A control line, 0.7 mm thick, moves a hinged surface on a light aircraft by pulling on this lever. The line must act straight above the hinge line, 15.9 mm over the surface's face, so that its lever is 16 mm, or 19 mm where the hinge lies in the far face. The surface itself begins 1.5 mm behind the hinge line, and nothing may rest ahead of that. Two 2 mm screws hold the lever from its own side and bite in the parts beneath; they stand 7.6 mm behind the hinge line, 5 and 13 mm to the left of the line's hole, seen from behind with the lever upright. The servo stalls at 0.11 N m, which makes 6.9 N in the line. The surface swings 35° each way, outdoors in damp air. Three are needed a year.

The pull acts over the hinge, but the foot has to stand behind it. I get that offset from ordinary 2 mm PVC angle, 25 x 20 mm, by sawing slices on the slant: the front edge leans 20° forward and the back edge 32°.

The foot then starts 3 mm behind the hinge line, while the 1 mm line hole stands right above it with at least 2 mm of plastic before and behind. The blade tapers from 10 mm at the foot to 4.8 mm at its 20 mm top, following the bending moment. Just above the foot, 6.9 N × 13.9 mm on a 2 x 9.5 mm section gives 3.2 MPa, far below what PVC carries.

The foot is 21.5 mm long with a rounded end. Its two holes are 2.2 mm, so the screws pass freely and draw the foot down.

CAD program (FreeCAD, mm):

```python
"""Plain horn.

z = 0 is the foot's underside and y = 0 the hinge line, with y running backward.
x = 0 is the blade's outer face, 1 mm from the middle of the line's hole, and x runs toward the foot's rounded end.
"""

from math import radians, tan
import FreeCAD as App
import Part
from FreeCAD import Vector

HINGE_T = 0.125
NEAR_RADIUS = 16
LINE_HOLE = 1
HORN_T, HORN_HEIGHT, HORN_FRONT, HORN_BACK = 2, 20, 20, 32
FOOT_LENGTH, FOOT_WIDTH, FOOT_SETBACK, FOOT_END = 21.5, 10, 3, 5.5
FOOT_MIDDLE = (HORN_T * tan(radians(HORN_FRONT)) - FOOT_WIDTH) / 2 - FOOT_SETBACK
HORN_HOLE = NEAR_RADIUS - HINGE_T / 2
HORN_SCREWS = (6, 14)
HORN_CLEAR = 2.2


def horn_edges(height):
    """The blade's back and front edge at a height over the sheet, measured forward from the hinge line."""
    return height * tan(radians(HORN_BACK)) - FOOT_SETBACK - FOOT_WIDTH, height * tan(radians(HORN_FRONT)) - FOOT_SETBACK


hand = -1
screw_hole = HORN_CLEAR

(heel, toe), (back, front) = horn_edges(0), horn_edges(HORN_HEIGHT)
points = [Vector(0, hand * s, h) for s, h in ((heel, 0), (toe, 0), (front, HORN_HEIGHT), (back, HORN_HEIGHT))]
profile = Part.Face(Part.makePolygon(points + points[:1]))
blade = profile.extrude(Vector(HORN_T, 0, 0))

# The foot has the blade's slanted sides and a rounded end
middle = hand * FOOT_MIDDLE
end_x = FOOT_LENGTH - FOOT_END
p1 = Vector(0, middle - FOOT_END, 0)
p2 = Vector(end_x, middle - FOOT_END, 0)
p3 = Vector(end_x, middle + FOOT_END, 0)
p4 = Vector(0, middle + FOOT_END, 0)
outline = Part.Wire([
    Part.LineSegment(p1, p2).toShape(),
    Part.Arc(p2, Vector(FOOT_LENGTH, middle, 0), p3).toShape(),
    Part.LineSegment(p3, p4).toShape(),
    Part.LineSegment(p4, p1).toShape(),
])
foot = Part.Face(outline).extrude(Vector(0, 0, HORN_T))
foot = foot.common(profile.extrude(Vector(FOOT_LENGTH + FOOT_END, 0, 0)))

piece = blade.fuse(foot).removeSplitter()

holes = [Part.makeCylinder(screw_hole / 2, HORN_T + 2, Vector(x, middle, -1)) for x in HORN_SCREWS]
holes.append(Part.makeCylinder(LINE_HOLE / 2, HORN_T + 2, Vector(-1, 0, HORN_HOLE), Vector(1, 0, 0)))
for hole in holes:
    piece = piece.cut(hole)

result = piece
Part.show(result)
```
